Design the cross-frame that hangs a 150 kg drone's pod from its front wing bolts. Heights z are from the ground, y from the centre plane.

- Hull inside: half width 280 at z 690, 253 at z 570, 203 at z 450; bottom at z 344. A rim member lies on the frame outboard of y 257, its underside at z 694.
- Wing underside: z 735.
- Two wing lugs, 24 mm wide, at y ±245, each on two M5 screws at z 697 and 709. They stand on the frame's front face. An M8 wing bolt, its axis 12 mm ahead of that face, clamps each lug's 16 mm boss against the wing's rib, metal on metal. Each pulls up with 4.1 kN at ultimate load.
- Longerons pass through: 20 x 25 at y ±85, top z 396; 20 x 20 at y ±225, top z 580.
- M4 screws: tank straps at y ±130, z 696; plug brackets at y ±182 and ±210, z 711.
- Cable grommets for 14 mm holes: y ±243, z 660.
- A thin vapour barrier will be bonded over any openings.
- On the rear face: two rubber chocks for the tank's end, 36 wide x 22 high, at y ±188, z 592; and a foam seal from z 718 up to the wing, which closes the gap there.
- Petrol vapour, damp. 40 a year.

The wing bolts pull 13.25 mm ahead of the plate's middle, which makes 4,100 x 13.25 = 54 N m at each lug. The plate is far too thin to take that in bending. The wing's rib takes it, because the bolt clamps the lug's boss flat against it. With the boss bearing about 6 mm ahead of the bolt's axis, the bolt carries 4.1 x (13.25 + 6) / 6 = 13 kN; an M8 of class 8.8 bears 21. With such bolts, tightened to 16 kN, a flat plate is enough. I laser-cut it from 2.5 mm 6061-T6 and anodise it. The outline follows the hull for bonding, and a 514 mm wide upstand rises to z 730 behind the lugs, 5 mm under the wing.

Two large windows take out the middle. Between them a 24 mm beam crosses at z 592, and a 46 mm beam along the top holds the strap and bracket screws. The load runs down the sides. The tightest place is beside the upper longeron, where about 26 mm of metal remains: 4,100 / (26 x 2.5) = 63 MPa before any bending, far below yield at about 275. The windows have 25 mm corners and plain flat borders, which the vapour barrier can be glued to. The longeron holes leave 0.15 mm a side for adhesive.

The part in CadQuery (millimetres):

```python
"""Front frame."""

import math
import cadquery as cq

BOND = 0.15  # glue line
SIDES = (1, -1)  # left and right
CLEAR = {3: 3.4, 4: 4.5, 5: 5.5, 6: 6.6, 8: 9, 12: 12.5}
WING_Z = 760
WING_BOLT_Y, WING_BOLTS = 245, ((-90, -18, 40), (-545, -3.5, 8))  # x, lower and upper pad of the root rib
POD_SOCKET_Y = 196
SOCKET_Z = WING_Z - 30
PLUG_FOOT = -33
PLUG_SEAT_BOLT = (14, 14)
CHINE_Z = 690
CHINE_TILT = 5.4
POD_WALL = 1.9
POD_ROWS = [(-806, 146, 26, 254), (-720, 186, 36, 316), (-620, 244, 45, 378), (-540, 276, 48, 400), (-467, 281, 50, 394), (-300, 283, 72, 378), (-110, 284, 108, 360), (55, 287, 129, 344),
            (264, 303, 163, 325), (390, 306, 205, 313), (520, 302, 246, 299), (646, 290, 257, 281), (783, 262, 233, 255), (930, 212, 175, 208), (1045, 156, 112, 151),
            (1130, 98, 55, 86), (1172, 50, 22, 36), (1190, 12, 6, 8)]
HULL_FORM = (3.0, 11)
COAMING_T = 6
FRAME_T = 2.5
LUG = 24
LUG_BOSS = 12
LUG_HOLES = (33, 45)
LONGERON = 20
KEEL_H = 25
KEEL_Y = 85
FLOOR_Z = 396
SHELF_Y = 225
SHELF_Z = 580
TANK_STRAP_Y = 130
TANK_STRAP_Z = 696
BEAM_Z = 592
LOOM_HOLE = (243, 660)
GROMMET_D = 14


def sin(a):
    return math.sin(math.radians(a))


def cos(a):
    return math.cos(math.radians(a))


def faired(rows, x):
    """The row at x, on curves that pass through the given rows and never overshoot them."""
    k = min(max(sum(r[0] <= x for r in rows) - 1, 0), len(rows) - 2)
    h = rows[k + 1][0] - rows[k][0]
    t, out = (x - rows[k][0]) / h, []
    for i in range(1, len(rows[0])):
        p, q, r = ((rows[j + 1][i] - rows[j][i]) / (rows[j + 1][0] - rows[j][0]) for j in (max(k - 1, 0), k, min(k + 1, len(rows) - 2)))
        m, n = (2 * a * b / (a + b) if a * b > 0 else 0 for a, b in ((p, q), (q, r)))
        a, b = rows[k][i], rows[k + 1][i]
        out.append((1 + 2 * t) * (1 - t) ** 2 * a + t * (1 - t) ** 2 * h * m + t * t * (3 - 2 * t) * b + t * t * (t - 1) * h * n)
    return out


def reach(x, y, z):
    """Under 1 inside the hull, over 1 outside."""
    half, _, high = faired(POD_ROWS, x)
    full, lean = HULL_FORM[0], math.tan(math.radians(HULL_FORM[1]))
    s = -z / high
    return (abs(y / (half - min(lean * high, 0.4 * half) * min(s, 1.2))) ** full + abs(s) ** full) ** (1 / full)


def depth(x, y, z):
    """How far a point lies under the outer surface."""
    r, e = reach(x, y, z), 0.01
    return (1 - r) * e / max(math.hypot(reach(x + e, y, z) - r, reach(x, y + e, z) - r, reach(x, y, z + e) - r), 1e-12)


def along(start, way, inset, far):
    """The point on a ray from inside that lies inset under the surface."""
    low, high = 0, far
    for _ in range(22):
        mid = (low + high) / 2
        low, high = (mid, high) if depth(*(a + mid * b for a, b in zip(start, way))) > inset else (low, mid)
    return cq.Vector(*(a + low * b for a, b in zip(start, way)))


def section(x, inset):
    """The hull's section at x, closed by a straight line at z = 0."""
    half, _, high = faired(POD_ROWS, x)
    side = [along((x, 0, 0), (0, half * cos(a), -high * sin(a)), inset, 1.4) for a in range(0, 91, 9)]
    points = side + [cq.Vector(p.x, -p.y, p.z) for p in side[-2::-1]]
    curve = cq.Edge.makeSpline(points, parameters=list(range(len(points))))
    return cq.Wire.assembleEdges([curve, cq.Edge.makeLine(points[-1], points[0])])


CHINE = cq.Location((0, 0, CHINE_Z), (0, 1, 0), CHINE_TILT)


def both_sides(half):
    return list(half) + [(-y, z) for y, z in half[::-1]]


def chine_z(x):
    return CHINE_Z - x * math.tan(math.radians(CHINE_TILT))


FRONT_FRAME_X = WING_BOLTS[0][0] - LUG / 2 - FRAME_T
LUG_Z = WING_Z + WING_BOLTS[0][1]


def frame_outline(x, t, top):
    """The hull's section at a frame, as (y, z), up to the height top."""
    # the room inside the hull near the frame, less the glue line
    room = cq.Solid.makeLoft([section(station, POD_WALL + BOND) for station in range(-120, -50, 10)]).moved(CHINE)
    side = []
    for a in range(0, 91, 6):
        way = cq.Vector(0, 280 * cos(a), -330 * sin(a))
        hits = []
        for face in (x, x + t):
            start = cq.Vector(face, 0, top)
            ray = cq.Edge.makeLine(start, start + way * 1.5).intersect(room)
            hits.append(max((v.Center() for v in ray.Vertices()), key=lambda p: (p - start).Length))
        p = min(hits, key=lambda p: math.hypot(p.y, p.z - top))
        side.append((p.y, p.z))
    return side + [(-y, z) for y, z in side[-2::-1]]


def under_coaming(x, t):
    return chine_z(x + t) - COAMING_T / cos(CHINE_TILT) - 0.05


def rounded(points, r):
    """A flat polygon with round corners, as thick as the frame."""
    return cq.Workplane("YZ").polyline(points).close().extrude(FRAME_T).edges("|X").fillet(r)


def square_holes(y, z):
    """Seats for a pair of longerons whose tops are at z."""
    high = KEEL_H if z == FLOOR_Z else LONGERON
    return (
        cq.Workplane("YZ")
        .pushPoints([(s * y, z - high / 2) for s in SIDES])
        .rect(LONGERON + 2 * BOND, high + 2 * BOND)
        .extrude(FRAME_T)
        .edges("|X")
        .fillet(1)
    )


def round_holes(d, places):
    return cq.Workplane("YZ").pushPoints(places).circle(d / 2).extrude(FRAME_T)


# The hull's section, and a beam for the wing's lugs
outline = frame_outline(FRONT_FRAME_X, FRAME_T, under_coaming(FRONT_FRAME_X, FRAME_T))
beam_top = LUG_Z - LUG_BOSS
frame = (
    cq.Workplane("YZ")
    .moveTo(*outline[0])
    .spline(outline[1:], includeCurrent=True)
    .close()
    .extrude(FRAME_T)
    .union(rounded(both_sides([(WING_BOLT_Y + LUG / 2, beam_top - 50), (WING_BOLT_Y + LUG / 2, beam_top)]), 4))
)

# Holes for the lower longerons, the lugs' screws, the tank's straps and the looms
frame = (
    frame.cut(square_holes(KEEL_Y, FLOOR_Z))
    .cut(round_holes(CLEAR[5], [(s * WING_BOLT_Y, LUG_Z - z) for s in SIDES for z in LUG_HOLES]))
    .cut(round_holes(CLEAR[4], [(s * TANK_STRAP_Y, TANK_STRAP_Z) for s in SIDES]))
    .cut(round_holes(GROMMET_D, [(s * LOOM_HOLE[0], LOOM_HOLE[1]) for s in SIDES]))
)

# Openings below and above the cross beam, the shelf's longerons and the plug seats' screws
seat_bolts = [(s * POD_SOCKET_Y + k * PLUG_SEAT_BOLT[0], SOCKET_Z + PLUG_FOOT + PLUG_SEAT_BOLT[1]) for s in SIDES for k in SIDES]
result = (
    frame.cut(rounded(both_sides([(140, FLOOR_Z + 14), (200, 500), (205, BEAM_Z - 12)]), 25))
    .cut(rounded(both_sides([(205, BEAM_Z + 12), (215, 684)]), 25))
    .cut(square_holes(SHELF_Y, SHELF_Z))
    .cut(round_holes(CLEAR[4], seat_bolts))
)
```
